Background: a greased gearbox turns the two beaters of an ice cream freezer from one pinion. This is the large wheel that drives a beater.

Requirements
- Mates with a 17-tooth spur pinion, module 2, 20° pressure angle, face 22 mm, at 65 mm between axes.
- Sits on a 30 mm shaft seat 19.8 mm long, between a 40 mm shoulder and a 38 mm spacer that must clamp it.
- The shaft has two opposite keyseats, 4 mm deep, for keys 8 x 7 x 18 mm with round ends.
- The housing leaves a radius of 54 mm, and 14 mm to each side of the wheel's mid-plane.
- Runs at 181 rpm with 36 N·m; must survive a stall of 173 N·m.
- Some backlash is needed, as the housing is cast and warms up.
- 360 a year.

The centre distance gives the teeth: 2 x 65 / 2 - 17 = 48. The tip circle is then 100 mm, 4 mm clear of the housing.

At stall the teeth carry 173 / 0.048 = 3,600 N. With a 20 mm face the root stress is 3,600 / (20 x 2 x 0.4) = 225 MPa, which C45 bears; the teeth are hardened against wear. The pinion is 2 mm wider, so the full face stays in mesh. The wheel is also 0.2 mm wider than its seat, so the spacer clamps the wheel and not the shaft's step.

The keys are the tighter spot. At the 15 mm radius stall means 11,500 N, and each key has only about 10 x 3 mm of flat flank in the wheel. One key would see 380 MPa, around the yield of C45; two halve it. Both keyways are broached, the teeth hobbed 0.12 mm thin for backlash, and the bore ground after hardening.

The model, in build123d:

```python
"""Gear wheel."""

import math
from functools import cache
from build123d import *

UP = (0, 0, 1)
CUT = Mode.SUBTRACT
BOTH = (-1, 1)
GEAR_MODULE = 2
WHEEL_TEETH = 48
GEAR_W = 20
BACKLASH = 0.12
WHEEL_BORE = 30
WHEEL_KEY = (8, 7, 18, 4)


def polar(radius, degrees):
    return radius * math.cos(math.radians(degrees)), radius * math.sin(math.radians(degrees))


def rounded_path(points, closed=False, radius=0):
    """Lines through the points, with an arc at each corner; a point is (place, radius) or takes the common radius."""
    points = [(Vector(p[0]), p[1]) if isinstance(p[0], tuple) else (Vector(p), radius) for p in points]
    turns = []
    for k, (p, r) in enumerate(points):
        if r and (closed or 0 < k < len(points) - 1):
            a, b = (points[k - 1][0] - p).normalized(), (points[(k + 1) % len(points)][0] - p).normalized()
            half = math.radians(a.get_angle(b)) / 2
            turns.append((p + a * (r / math.tan(half)), p + (a + b).normalized() * (r / math.sin(half) - r), p + b * (r / math.tan(half))))
        else:
            turns.append((p, None, p))
    edges = []
    for k, (start, middle, end) in enumerate(turns):
        if middle is not None:
            edges.append(Edge.make_three_point_arc(start, middle, end))
        following = turns[(k + 1) % len(turns)][0]
        if (closed or k < len(turns) - 1) and (following - end).length > 1e-6:
            edges.append(Edge.make_line(end, following))
    return Wire(edges)


def outline(points):
    """A face through corners (x, y) or (x, y, radius)."""
    return Face(rounded_path([((p[0], p[1]), p[2] if len(p) > 2 else 0) for p in points], closed=True))


def block(x0, x1, y0, y1, z0, z1, r=0, mode=Mode.ADD):
    """A block between those faces; r rounds its upright edges."""
    extrude(Pos(0, 0, z0) * outline([(x0, y0, r), (x1, y0, r), (x1, y1, r), (x0, y1, r)]), z1 - z0, dir=UP, mode=mode)


def turned(profile, bore=0, mode=Mode.ADD, on=Location()):
    """A profile of (diameter, z) revolved about z; bore is a diameter or a profile."""
    inside = bore if isinstance(bore, list) else [(bore, profile[0][1]), (bore, profile[-1][1])]
    revolve(on * Plane.XZ.location * outline([(p[0] / 2, *p[1:]) for p in profile + inside[::-1]]), Axis.Z.located(on), mode=mode)


def gear_face(module, teeth):
    """Involute teeth, 20 degrees, one of them on +x."""
    pitch = module * teeth / 2
    base, tip, root = pitch * math.cos(math.radians(20)), pitch + module, pitch - 1.25 * module
    involute = lambda r: math.degrees(math.tan(a := math.acos(min(base / r, 1))) - a)
    half = lambda r: 90 / teeth - math.degrees(BACKLASH / 2 / pitch) + involute(pitch) - involute(r)
    low = max(base, root + 0.3 * module)
    flank = [(r, half(r)) for r in (low + (tip - low) * k / 4 for k in range(5))]
    foot = half(low) + math.degrees(0.1 * module / root)
    edges = []
    for a in (360 * k / teeth for k in range(teeth)):
        following = a + 360 / teeth
        edges += [Edge.make_line(polar(root, a - foot), polar(low, a - half(low))), Edge.make_spline([Vector(polar(r, a - h)) for r, h in flank]),
                  Edge.make_three_point_arc(polar(tip, a - half(tip)), polar(tip, a), polar(tip, a + half(tip))),
                  Edge.make_spline([Vector(polar(r, a + h)) for r, h in flank[::-1]]), Edge.make_line(polar(low, a + half(low)), polar(root, a + foot)),
                  Edge.make_three_point_arc(polar(root, a + foot), polar(root, (a + following) / 2), polar(root, following - foot))]
    return Face(Wire(edges))


def keyway(key, d, z0, z1, side=1):
    block(0, side * (d / 2 + key[1] - key[3] + 0.3), -key[0] / 2, key[0] / 2, z0, z1, mode=CUT)


@cache
def make_gear_wheel():
    with BuildPart() as part:
        extrude(gear_face(GEAR_MODULE, WHEEL_TEETH), GEAR_W / 2, both=True)
        turned([(WHEEL_BORE + 1, -GEAR_W / 2), (WHEEL_BORE, 0.5 - GEAR_W / 2), (WHEEL_BORE, GEAR_W / 2 - 0.5), (WHEEL_BORE + 1, GEAR_W / 2)], mode=CUT)
        for side in BOTH:
            keyway(WHEEL_KEY, WHEEL_BORE, -GEAR_W, GEAR_W, side)
    return part.part


result = make_gear_wheel()
```
